A linear actuator raises a folding light mast by turning its pivot shaft through 90°, and this part joins the two. The shaft is 30 mm in diameter. It has a 10 mm cross hole for a pin 50 mm long, square to the line from the shaft's axis to the actuator's pin. That pin is 12 mm in diameter, parallel to the shaft and 67 mm from its axis, in a clevis with a slot 21 mm wide. The actuator can push or pull with 6 kN; if the mast jams in mid-travel, that puts 402 N·m into the shaft. The place is damp and salty in winter. Yearly need: 500.

The hardest-worked spot is where the cross pin bears in the hub. With 402 N·m and 10 mm of pin in each wall, at a mean radius of 20 mm, each side takes 10 kN on 100 mm², or 100 MPa. I want steel for that, so it is S355 plate, laser-cut, with the bores machined afterwards, then zinc-plated.

The plate is 20 mm thick, which leaves 0.5 mm each side in the clevis and 5 mm of metal each side of the pin hole. The hub is 56 mm across, so the pin ends below its surface. The eye is 30 mm across; beside the 12 mm bore it has 360 mm², so 6 kN gives 17 MPa. Straight flanks tangent to hub and eye join the two.

The part in CadQuery (millimetres):

```python
"""Crank."""

from math import acos, cos, sin
import cadquery as cq

PIVOT_D = 30
PIN_D = 10
CRANK_R = 67
CRANK_T = 20
CRANK_HUB = 56
CRANK_EYE = 30
CLEVIS_D = 12

lean = acos((CRANK_HUB - CRANK_EYE) / 2 / CRANK_R)
hub, eye = [(x + d / 2 * cos(lean), d / 2 * sin(lean)) for x, d in ((0, CRANK_HUB), (CRANK_R, CRANK_EYE))]

part = (
    cq.Workplane("XY")
    .moveTo(hub[0], -hub[1])
    .lineTo(eye[0], -eye[1])
    .threePointArc((CRANK_R + CRANK_EYE / 2, 0), eye)
    .lineTo(*hub)
    .threePointArc((-CRANK_HUB / 2, 0), (hub[0], -hub[1]))
    .close()
    .extrude(CRANK_T / 2, both=True)
    .faces(">Z")
    .workplane(origin=(0, 0, 0))
    .hole(PIVOT_D)
    .pushPoints([(CRANK_R, 0)])
    .hole(CLEVIS_D)
)

pin = cq.Workplane("XZ").circle(PIN_D / 2).extrude(CRANK_HUB, both=True)

result = part.cut(pin)
```
